An optical encoder reads a glass ring, 148 mm outside, 130 mm inside and 2 mm thick, from below, and this part carries the glass on the motor's turning clamp ring. The grating must run true within 0.005 mm, far better than turned parts fit together, and must then stay put at 200 rpm and over a 60 K rise. With heights from the mounting face, the clamp ring offers a flat face at 49 mm, a rib 140 mm across above it up to 55 mm, and a solid section from 114 to 140 mm that can be tapped. The glass's lower face belongs at 42 mm, with the read head 2.5 mm below. A fixed post of 112.9 mm stands inside and a fixed bore of 156 mm outside. Make 500 a year.

Since no fit gives 0.005 mm, the ring is made to be moved and then locked. Its upper lip surrounds the 140 mm rib with 0.2 mm of play all round. Four M3 set screws in the lip, 90° apart, push it about until the grating runs true, and six M3 screws on a 122 mm circle clamp it to the flat face. Their 3.4 mm holes allow the same 0.2 mm.

The screw heads sink 3.2 mm into the lower face, so nothing stands out toward the read head. The glass is glued round a 129.9 mm spigot as high as itself. The 0.1 mm of play there takes up the few hundredths of a millimetre by which steel outgrows glass over 60 K.

It is turned from C45 tube and blackened, like steel against steel on its seat, so both grow together. The 150 mm outside leaves 3 mm to the fixed bore, and the 114 mm inside clears the post by about 0.5 mm.

The part in CadQuery (millimetres):

```python
"""Scale ring. Carries the glass. Four set screws in its rim push it about on the outer clamp's rib until the grating runs true; six screws then clamp it."""

import math
import cadquery as cq

LEAD_IN = 0.5
BREAK = 0.3
METRIC = {2: (0.4, 1.6, 2.4), 3: (0.5, 2.5, 3.4), 4: (0.7, 3.3, 4.5), 5: (0.8, 4.2, 5.5), 6: (1, 5, 6.6), 8: (1.25, 6.8, 9)}
GLUE_PLAY = 0.1
LABYRINTH = 0.5
INNER_SHOULDER_D = 113
OUTER_RIB_D = 140
OUTER_RIB_Z = 49
SCALE_ID = 130
SCALE_T = 2
SCALE_RING_D, SCALE_RING_T, SCALE_RING_TOP, SCALE_PLAY = 150, 5, 54.5, 0.4  # the play is the centring screws' range
SCALE_PCD = 122
SCALE_SCREWS = 6
SCALE_SINK_D = 6
SCALE_SINK = 3.2
CENTRING_ANGLES = (0, 90, 180, 270)
CENTRING_Z = 51.5
SCALE_TOP = OUTER_RIB_Z - SCALE_RING_T
SCALE_Z = SCALE_TOP - SCALE_T


def polar(r, angle):
    return r * math.cos(math.radians(angle)), r * math.sin(math.radians(angle))


def bolt_circle(pcd, count, start=0):
    return [polar(pcd / 2, start + 360 * k / count) for k in range(count)]


SCALE_AT = bolt_circle(SCALE_PCD, SCALE_SCREWS)
RUNNING_ID = INNER_SHOULDER_D + 2 * LABYRINTH
SCALE_RING_OUTSIDE = [(SCALE_RING_D / 2, SCALE_RING_TOP, BREAK), (SCALE_RING_D / 2, SCALE_TOP, BREAK), ((SCALE_ID - GLUE_PLAY) / 2, SCALE_TOP), ((SCALE_ID - GLUE_PLAY) / 2, SCALE_Z, BREAK)]
SCALE_RING_INSIDE = [((OUTER_RIB_D + SCALE_PLAY) / 2, SCALE_RING_TOP, LEAD_IN), ((OUTER_RIB_D + SCALE_PLAY) / 2, OUTER_RIB_Z), (RUNNING_ID / 2, OUTER_RIB_Z, BREAK), (RUNNING_ID / 2, SCALE_Z, BREAK)]


def section(points):
    """A half section in the XZ plane, with its chamfers."""
    corners = []
    for i, (r, z, *size) in enumerate(points):
        if not size:
            corners.append((r, z))
            continue
        for near in (points[i - 1], points[(i + 1) % len(points)]):
            t = size[0] / math.dist((r, z), near[:2])
            corners.append((r + t * (near[0] - r), z + t * (near[1] - z)))
    return cq.Workplane("XZ").polyline(corners).close()


ring = section(SCALE_RING_OUTSIDE + SCALE_RING_INSIDE[::-1]).revolve(360, (0, 0, 0), (0, 1, 0))
ring = (
    ring.faces("<Z")
    .workplane(origin=(0, 0, SCALE_Z))
    .pushPoints(SCALE_AT)
    .cboreHole(METRIC[3][2], SCALE_SINK_D, SCALE_SINK)
)

depth = SCALE_RING_D - OUTER_RIB_D
centring_hole = (
    cq.Workplane("YZ", origin=(SCALE_RING_D / 2 - depth, 0, CENTRING_Z))
    .circle(3 / 2)
    .extrude(depth)
)
for angle in CENTRING_ANGLES:
    ring = ring.cut(centring_hole.rotate((0, 0, 0), (0, 0, 1), angle))

result = ring
```
